In a bioreactor's shaft seal, this part turns a carbon ring with the shaft and passes a spring's 39 N to it, without clamping it. Measured down from the seal's running face, the carbon's back lies at 5 mm, has two flats 22 mm apart over its last 3.25 mm and an open pocket 16.9 mm across for an O-ring on the 13.96 mm shaft; the spring, 27 mm outside and 23 mm inside, fills 6.5 to 21.5 mm, and a 3 mm pin through the shaft at 24 mm gives the drive, inside a collar of 17.6 mm bore. The carbon drags with about 0.04 N m and must be free to move back 1 mm, the still seat's holder ends at 0.5 mm, culture and 121 °C steam reach everything, and 300 are needed a year.

A carbon ring seals only while it stays flat, so the carrier pushes and turns it but never grips it. A slot 22.1 mm wide and 3 mm deep across the head leaves two cheeks, which drive the flats with 0.1 mm of play. The slot's floor carries the ring's back and closes the O-ring's pocket.

The spring pushes under the 27 mm head, and a 22 mm step centres it. From there a 17.5 mm sleeve runs down inside the spring, through the collar, to the pin. Slots 3.1 mm wide and 4 mm deep straddle the 3 mm pin, which leaves the 1 mm of travel. They are open below, so the carrier slides off once the pin is out. The drag is light: 0.04 / 0.016 = 2.5 N on each side, so the sleeve's 1.25 mm wall is ample.

The bore guides on the shaft at 14.1 mm for 7 mm of its length, then opens to 15 mm. The part is turned from 316L, and the slots are milled.

The part in CadQuery (millimetres):

```python
"""Face carrier, head up. z = 0 is the top of its head, 2 mm below the seal's running face."""

import cadquery as cq

PLAY = 0.1  # added to the nominal size of the shaft, the carbon's flats and the pin
SHAFT_D = 14
RAMP = 1
CARBON_PROUD = 2
CARBON_H = 5
CARBON_FLATS = 22
CARRIER_D = 27
CARRIER_HEAD = 4.5
COLLAR_H = 4
SPRING_L = 15
SLEEVE_D, SLEEVE_BORE, CARRIER_GUIDE, PILOT_D, PILOT_H = 17.5, 15, 10, 22, 2
PIN_D = 3
SEAL_TRAVEL = 1
PIN_HOLE = PIN_D + PLAY
CARRIER_L, CHEEK_H = CARRIER_HEAD + SPRING_L + COLLAR_H, CARBON_H - CARBON_PROUD


def section(*points):
    """The half section through (radius, height) points."""
    return cq.Workplane("XZ").polyline(points).close()


bore, pilot = (SHAFT_D + PLAY) / 2, -CARRIER_HEAD - PILOT_H
carrier = section(
    (SLEEVE_BORE / 2, -CARRIER_L),
    (SLEEVE_D / 2, -CARRIER_L),
    (SLEEVE_D / 2, pilot),
    (PILOT_D / 2, pilot),
    (PILOT_D / 2, -CARRIER_HEAD),
    (CARRIER_D / 2, -CARRIER_HEAD),
    (CARRIER_D / 2, 0),
    (bore, 0),
    (bore, -CARRIER_GUIDE),
    (SLEEVE_BORE / 2, -CARRIER_GUIDE - RAMP),
).revolve(360, (0, 0, 0), (0, 1, 0))

carbon_seat = cq.Workplane("XY", origin=(0, 0, -CHEEK_H)).box(
    CARRIER_D, CARBON_FLATS + PLAY, CHEEK_H, centered=(True, True, False)
)
pin_slot = cq.Workplane("XY", origin=(0, 0, -CARRIER_L)).box(
    CARRIER_D, PIN_HOLE, PIN_D + SEAL_TRAVEL, centered=(True, True, False)
)

result = carrier.cut(carbon_seat).cut(pin_slot)
```
